This cover closes the encoder at the back of a servo motor against jets and dust (IP65), at up to 110 °C. Depths count back from its sealing face; 0° is the side opposite the lead.

It sits in a recess 54.5 across and 1 deep, on a 1.5 mm O-ring of 50.5 mean diameter, which lies in a groove 2 wide and 1.2 deep in the recess's floor. Four M3 threads lie at radius 21, at 45°, 135°, 225° and 315°. The screw heads are 5.7 across and 1.65 high, on sealing washers of 7 x 0.5, and must not stand proud. At 180°, 7.6 deep, it takes a cable gland with 4 mm of M10 x 1 thread and a 12 mm washer.

Inside, the encoder keeps within radius 17.3, except for three lugs near the face, up to 6.4 wide, that reach radius 23.9 at 0°, 90° and 270°. It reaches 10.8 deep at its socket. Its base, 1.6 thick, has a slot at 0°, 2.2 wide from radius 21 outward, which must fix the cover's position. Room: 60 across, 27 deep. We need 50,000 a year.

A cup with screw columns, a thick gland seat and a locating rib suits one A380 die casting. Only the rim, gland flat and holes are machined.

The cup is 15 deep with a 1.8 floor, which leaves 2.4 above the socket. Its turned pilot is 54.4 across, and the faced rim presses the O-ring.

A cup wall alone would give the gland too little thread. A pad inside makes it about 4.5 thick at the gland's axis, behind a flat milled 26.4 from the centre.

The screws run through columns that webs tie to the wall. Wells 2.2 deep take washer and head, together 2.15. A rib 1.9 wide enters the 2.2 slot, so the cover goes on one way only. The outside leans by 2.5° to leave the die.

The model, in build123d:

```python
"""Encoder cover. Its sealing face lies at z = -78 and depths run toward -z; 0° is +x, so the gland is on -x."""

import math
from build123d import *

FRAME = 60
STOCK = 0.5  # on cast faces that are machined
CORE_DRAFT = 2.5
FLOOR_Z = -78
SCREW_R = 21  # cover screws
COVER_SCREW_ANGLES = (45, 135, 225, 315)
M3_CLEAR = 3.4
COVER_D, COVER_END, COVER_EDGE = 54.4, -93, 2
COVER_DRAFT = 2.5
COVER_ID, COVER_T, COVER_PILOT_L = 48.6, 1.8, 1.2
COLUMN_D, WELL_D, WELL_DEPTH, WELL_WALL = 5.6, 7.4, 2.2, 1.3  # round the screws
COVER_RIB_R, COVER_RIB_W = 21.8, 1.9
PAD_X, PAD_W, PAD_INSIDE = -26.4, 13.2, -22.2  # the gland's seat is a flat on the cup, over a pad inside it
ENCODER_GLAND_Z = -85.6
GLAND_THREAD = 10
UP = (Align.CENTER, Align.CENTER, Align.MIN)
DOWN = (Align.CENTER, Align.CENTER, Align.MAX)


def tan(angle):
    return math.tan(math.radians(angle))


def polar(radius, angle):
    return radius * math.cos(math.radians(angle)), radius * math.sin(math.radians(angle))


def leadward(x, z):
    """A sketch plane that faces the lead side, with its x toward the sealing face."""
    return Plane((x, 0, z), x_dir=(0, 0, 1), z_dir=(-1, 0, 0))


def section(*points):
    """A half section through the axis, from (radius, z) corners; a third number rounds that corner."""
    with BuildSketch(Plane.XZ) as half:
        with BuildLine():
            Polyline(*[p[:2] for p in points], close=True)
        make_face()
        for p in points:
            if len(p) > 2:
                fillet(half.vertices().sort_by_distance(p[:2])[0], p[2])
    return half.sketch


def cover_casting():
    """The encoder cover as cast: a cup with four screw columns, a pad inside for the gland and a rib that clocks it."""
    mouth = FLOOR_Z + STOCK
    depth = mouth - COVER_END
    outer = COVER_D / 2 + 0.35
    floor = COVER_END + COVER_T
    with BuildPart() as casting:
        revolve(section((COVER_ID / 2, mouth), (outer, mouth), (outer - depth * tan(COVER_DRAFT), COVER_END, COVER_EDGE), (0, COVER_END), (0, floor),
                        (COVER_ID / 2 - (mouth - floor) * tan(CORE_DRAFT), floor, 1)))
        with BuildSketch(Plane.XY.offset(floor - 0.5)):
            with Locations((PAD_INSIDE + 0.6, 0)):
                RectangleRounded(3.6, PAD_W + 1.2, 1.2, align=(Align.MAX, Align.CENTER))
        extrude(amount=mouth - floor + 0.5, taper=2.4)
        with Locations(*[(*polar(SCREW_R, a), floor - 0.5) for a in COVER_SCREW_ANGLES]):
            Cone(COLUMN_D / 2 + 0.6, COLUMN_D / 2, mouth - floor + 0.5, align=UP)
            Cone(WELL_D / 2 + WELL_WALL, WELL_D / 2 + WELL_WALL - 0.3, WELL_DEPTH + WELL_WALL - COVER_T + 0.5, align=UP)
        with BuildSketch(Plane.XY.offset(floor - 0.5)):  # a web from each column to the wall
            for a in COVER_SCREW_ANGLES:
                with Locations(Location(polar(SCREW_R + 2.6, a), a)):
                    Rectangle(5.2, COLUMN_D)
            lean = (FLOOR_Z - floor) * tan(2.4)
            with Locations((COVER_RIB_R - lean, 0)):
                RectangleRounded(4.4, COVER_RIB_W + 2 * lean, 1, align=(Align.MIN, Align.CENTER))
        extrude(amount=mouth - floor + 0.5, taper=2.4)
        with Locations(*[(*polar(SCREW_R, a), COVER_END) for a in COVER_SCREW_ANGLES]):
            Cone(WELL_D / 2 + 0.2, WELL_D / 2, WELL_DEPTH, align=UP, mode=Mode.SUBTRACT)
    return casting.part


with BuildPart() as cover:
    add(cover_casting())
    # sealing face and pilot
    revolve(section((0, FLOOR_Z), (COVER_D / 2 - 0.3, FLOOR_Z), (COVER_D / 2, FLOOR_Z - 0.3), (COVER_D / 2, FLOOR_Z - COVER_PILOT_L), (FRAME, FLOOR_Z - COVER_PILOT_L),
                    (FRAME, FLOOR_Z + 1), (0, FLOOR_Z + 1)), mode=Mode.SUBTRACT)
    with BuildSketch(leadward(PAD_X, ENCODER_GLAND_Z)):
        Rectangle(FRAME, FRAME)
    extrude(amount=2, mode=Mode.SUBTRACT)
    with BuildSketch(leadward(PAD_X, ENCODER_GLAND_Z)):
        Circle(GLAND_THREAD / 2)
    extrude(amount=-6, mode=Mode.SUBTRACT)
    with Locations(*[(*polar(SCREW_R, a), FLOOR_Z) for a in COVER_SCREW_ANGLES]):
        Cylinder(M3_CLEAR / 2, FLOOR_Z - COVER_END, align=DOWN, mode=Mode.SUBTRACT)

result = cover.part
```
